The round cover over a tool changer droops, and two of these stiffeners should stop it.

The cover is a 3 mm steel disc, 500 in diameter, about 6 kg with its skirt. A folded tongue, 160 wide, hangs it from the column. Measure from the disc's axis and its underside. The tongue's inner face stands 308.5 from the axis and rises to 120, with 3 mm inside radius at the fold. Its screws sit at height 100, in two pairs 40 apart; each stiffener stands midway in a pair, and the heads are 14 wide.

A hood can run over the cover when the head overruns. Its rigid underside is at 70 and reaches from the axis to 236 toward the column. The cover is joined for good and painted as one. 400 a year.

Without ribs, the 160 x 3 sheet bends on both sides of the fold. The column's face backs the tongue, so the fold bears on it while the screws hold 97 mm higher: 18 Nm then turns the fold by 0.006 rad, a quarter of what a free strip would give. The flat 58 mm from the fold to the disc, under 16.3 Nm on average, adds 0.013 rad. Together that is 10 mm of droop at the disc's far edge. An upright web across the fold stops that.

Each rib is 3 mm DC01, laser-cut and welded to disc and tongue, the same sheet as both. It runs from the tongue to the disc's axis. Its top is at 117 at the tongue, where bending is greatest, and falls to 60 at 250 from the axis. From there it slopes down to 11 at the axis. Under the hood's edge it stands at 57, so 13 remain.

The inner corner is cut off by 4 to clear the fold's radius, so the rib sits flat on both faces. Edges are broken by 0.3 before powder coating.

CAD program (FreeCAD, mm):

```python
"""Changer rib."""

import FreeCAD as App
import Part
from FreeCAD import Vector

STOUT_SHEET = 3
EDGE_BREAK = 0.3  # cut edges that a hand meets are broken
CHANGER_X = 311.5
TONGUE = (160, 120)


def break_edges(sheet, thick):
    """Chamfers both edges of the faces that are cut through the sheet."""
    return sheet.makeChamfer(EDGE_BREAK, [edge for edge in sheet.Edges if abs(edge.Length - thick) > 0.01])


def make_changer_rib():
    """Stiffens the lid's tongue, low enough for the hood to pass over"""
    back, top = STOUT_SHEET - CHANGER_X, STOUT_SHEET
    corners = [(back + 4, top), (0, top), (0, top + 8), (-250, 60), (back, TONGUE[1] - 3), (back, top + 4)]
    points = [Vector(x, -STOUT_SHEET / 2, z) for x, z in corners]
    rib = Part.Face(Part.makePolygon(points + points[:1])).extrude(Vector(0, STOUT_SHEET, 0))
    return break_edges(rib, STOUT_SHEET)


result = make_changer_rib()
Part.show(result)
```
